Pupils take the controller off their robot at every cell change, with fingers only. Two screws hold it. Datum: the controller's top face, on the screw's axis.

The board is 1.6 mm thick with a 3.5 mm hole, in a round tip of 4.6 mm radius. The hole's rim is a bare electrical contact, which should stay usable with the screw in place. Under the board is a nylon post with an M3 thread 8.5 mm deep.

The robot's scoop, swung right back, passes 6 mm in front of the axis.

A 3 N press on the overhanging end of the board, 60 mm behind the screws, tries to lift it off the posts. It pulls each screw with about 32 N. Make 6,000 a year.

The screw must conduct, turn easily in small fingers and survive many uses. I turn it from brass rod that is bought straight-knurled, so the grip costs no extra operation, and plate it with nickel.

The head is 10 mm across, which leaves 1 mm to the passing scoop, and 7 mm high for a finger and thumb. Finger torque of about 0.1 N m gives a clamping force near 0.1 / (0.2 × 0.003) = 170 N, five times the pull from the press.

The head's edges are bevelled by 0.5 mm. Underneath, this brings the bearing face down to about 9.1 mm, just within the board's tip.

The stud is 8 mm long, so 6.4 mm enters the post and it never bottoms in the 8.5 mm thread. Below the head a 2.3 mm neck, 1.5 mm long, gives the threading tool its run-out. It lies inside the board, where no thread is needed.

The part in FreeCAD (millimetres):

```python
"""Thumb screw."""

from math import cos, radians, sin

import FreeCAD as App
import Part
from FreeCAD import Vector

THUMB_D, THUMB_ROOT, THUMB_H, THUMB_FLUTES, THUMB_EDGE = 10, 9.4, 7, 36, 0.5
THUMB_STUD, THUMB_TIP, THUMB_NECK, THUMB_RELIEF = 8, 0.4, 2.3, 1.5


def polar(r, angle):
    return r * cos(radians(angle)), r * sin(radians(angle))


def serration(root_d, tip_d, teeth):
    """Corners of a ring of V teeth."""
    return [polar((root_d if k % 2 else tip_d) / 2, 180 * k / teeth) for k in range(2 * teeth)]


def revolved(*corners):
    """A solid of revolution about Z through corners (r, z)."""
    points = [Vector(x, 0, z) for x, z in corners]
    face = Part.Face(Part.makePolygon(points + points[:1]))
    return face.revolve(Vector(0, 0, 0), Vector(0, 0, 1), 360)


def thumb_knurl():
    """Section of the straight-knurled brass rod."""
    return serration(THUMB_ROOT, THUMB_D, THUMB_FLUTES)


r = THUMB_D / 2 + 0.05
screw = revolved((0, -THUMB_STUD), (1.5 - THUMB_TIP, -THUMB_STUD), (1.5, THUMB_TIP - THUMB_STUD), (1.5, -THUMB_RELIEF),  # M3
                 (THUMB_NECK / 2, -THUMB_RELIEF), (THUMB_NECK / 2, 0), (r - THUMB_EDGE, 0), (r, THUMB_EDGE), (r, THUMB_H - THUMB_EDGE), (r - THUMB_EDGE, THUMB_H), (0, THUMB_H))
points = [Vector(x, y, -THUMB_STUD) for x, y in thumb_knurl()]
rod = Part.Face(Part.makePolygon(points + points[:1])).extrude(Vector(0, 0, 2 * THUMB_STUD))

result = screw.common(rod).removeSplitter()
Part.show(result)
```
